This is the middle of a servo motor's case. It holds the stator and passes its heat forward. The shaft's axis is x = y = 0; z = 0 is the front joint, z runs rearward and y is up.

- Front flange: 54 mm spigot, 7.3 mm long. Rear cover: 55 mm spigot, 4 mm long, but notched to 2.2 mm at the top, where the cable's cores come in; its joint at z = 66.
- Steel stator: 55.08 mm across, z = 14 to 54, located axially at its front. It passes on 3.81 N m and about 70 W.
- The section stays within a 60 mm square. Mounting screws with 8.5 mm heads stand 35 mm from the axis on the diagonals, and a key reaches them from behind.
- Four M3 screws run the full length at (−16.3, 26.7) and its quarter turns.
- Cable outlet on the top flat: an 11.8 × 6.4 mm opening at z = 60.2, and M2 screws at x = ±10.3, z = 57.8.
- 100 °C in service, IP54; 20,000 a year.

The section is the same from end to end, so I extrude it in 6063-T6, which conducts heat well and needs no draft. It is sawn, bored from both ends, milled for the outlet and powder coated, with the seats left bare.

Boring to 55 mm leaves 2.5 mm of wall at the flats and a press of 0.08 mm on the stator. At 100 °C the aluminium outgrows the steel by about 55 × 80 × 0.0000115 = 0.05 mm, so only 0.03 mm of the press is left, and the tolerances of bore and sheets can use that up. The housing is therefore shrunk on with retaining compound, which holds the stator when hot. The front bore stays at 54 mm, which makes a ledge at z = 14 for the stator to stop on. A small relief beside the ledge lets the first sheet lie flat.

The corners are cut back to 30.5 mm from the axis. A screw head reaches in to 35 − 4.25 = 30.75 mm, so it just clears. The lobes beside the corners hold eight 3.4 mm bores, four of them for the long screws, with at least 1.5 mm of metal round each. The outlet's M2 holes are blind, so they open no leak into the motor.

The model, in CadQuery:

```python
"""Housing. z = 0 is the front joint; names that end in _AT count from the motor's mounting face, 7.5 mm in front of it."""

import math
import cadquery as cq

FRAME = 60
FLAT_W = 39  # each flat, between the cut-back corners
CORNER_FLOOR = 30.5  # from the axis: room for the heads of the M5 mounting screws
LOBE_R, ROOT_R = 0.8, 2
FLANGE_T = 7.5
COVER_AT = 73.5  # the joint between housing and rear cover
HOUSING_L = COVER_AT - FLANGE_T
SCREW_X, SCREW_Y = 16.3, 26.7  # a screw in its lobe; each set of four stands like a pinwheel
CASE_SCREWS = [(-SCREW_X, SCREW_Y), (-SCREW_Y, -SCREW_X), (SCREW_X, -SCREW_Y), (SCREW_Y, SCREW_X)]
CAP_SCREWS = [(-x, y) for x, y in CASE_SCREWS]
M2 = 2
M3_CLEAR = 3.4
LEAD_IN = 0.4
SPIGOT_D = 54
STATOR_D = 55
STACK_AT = 21.5
LEDGE_RELIEF, LEDGE_RELIEF_L = 0.2, 1  # lets the first sheet lie flat on the housing's ledge
OUTLET_AT = 66.8
EARS = [(-10.3, -1.5), (10.3, -1.5), (0, 8.7)]
LEAD_SLOT_W, LEAD_SLOT_L, LEAD_SLOT_R, LEAD_SLOT_AT = 11.8, 6.4, 1.6, 67.7
EAR_THREAD, EAR_DRILLED = 3.1, 3.7  # deep; the holes lie outside the gasket, so they are blind


def slope(degrees):
    return math.tan(math.radians(degrees))


def half_section(*points):
    """The solid of a round feature, from its (radius, z) corners."""
    return cq.Workplane("XZ").polyline(points).close().revolve(360, (0, 0, 0), (0, 1, 0))


def body_corners():
    """The body's outline: x and y of each corner."""
    a, b = FLAT_W / 2, FRAME / 2
    root = CORNER_FLOOR * math.sqrt(2) - a
    quarter = [(b, a), (root, a), (a, root), (a, b)]
    return [(x * c - y * s, x * s + y * c) for c, s in ((1, 0), (0, 1), (-1, 0), (0, -1)) for x, y in quarter]


def tapped_hole(d, pitch, thread, drilled, point=140):
    """A blind tapped hole that runs from z = 0 toward +z."""
    core = (d - pitch) / 2
    return half_section((0, 0), (d / 2, 0), (d / 2, thread), (core, thread), (core, drilled), (0, drilled + core * slope(90 - point / 2)))


def ear_hole(x, z):
    """The tapped hole in the top flat for one of the outlet's screws."""
    hole = tapped_hole(M2, 0.4, EAR_THREAD, EAR_DRILLED)
    return hole.rotate((0, 0, 0), (1, 0, 0), 90).translate((x, FRAME / 2, z))


front, seat, shoulder = SPIGOT_D / 2, STATOR_D / 2, STACK_AT - FLANGE_T
housing = (
    cq.Workplane("XY")
    .polyline(body_corners())
    .close()
    .extrude(HOUSING_L)
    .edges("|Z and (not (<X or >X or <Y or >Y))")
    .fillet(ROOT_R)
    .edges("|Z and (<X or >X or <Y or >Y)")
    .fillet(LOBE_R)
)
screw_holes = cq.Workplane("XY").pushPoints(CASE_SCREWS + CAP_SCREWS).circle(M3_CLEAR / 2).extrude(HOUSING_L)
bore = half_section(
    (0, 0),
    (front + LEAD_IN, 0),
    (front, LEAD_IN),
    (front, shoulder),
    (seat + LEDGE_RELIEF, shoulder),
    (seat + LEDGE_RELIEF, shoulder + LEDGE_RELIEF_L / 2),
    (seat, shoulder + LEDGE_RELIEF_L),
    (seat, HOUSING_L - LEAD_IN),
    (seat + LEAD_IN, HOUSING_L),
    (0, HOUSING_L),
)
housing = housing.cut(screw_holes).cut(bore)

# under the power outlet: the leads' slot and two tapped holes
lead_slot = (
    cq.Workplane("XZ", origin=(0, FRAME / 2, LEAD_SLOT_AT - FLANGE_T))
    .rect(LEAD_SLOT_W, LEAD_SLOT_L)
    .extrude(FRAME / 4)
    .edges("|Y")
    .fillet(LEAD_SLOT_R)
)
housing = housing.cut(lead_slot)
for x, y in EARS[:2]:
    housing = housing.cut(ear_hole(x, OUTLET_AT + y - FLANGE_T))

result = housing
```
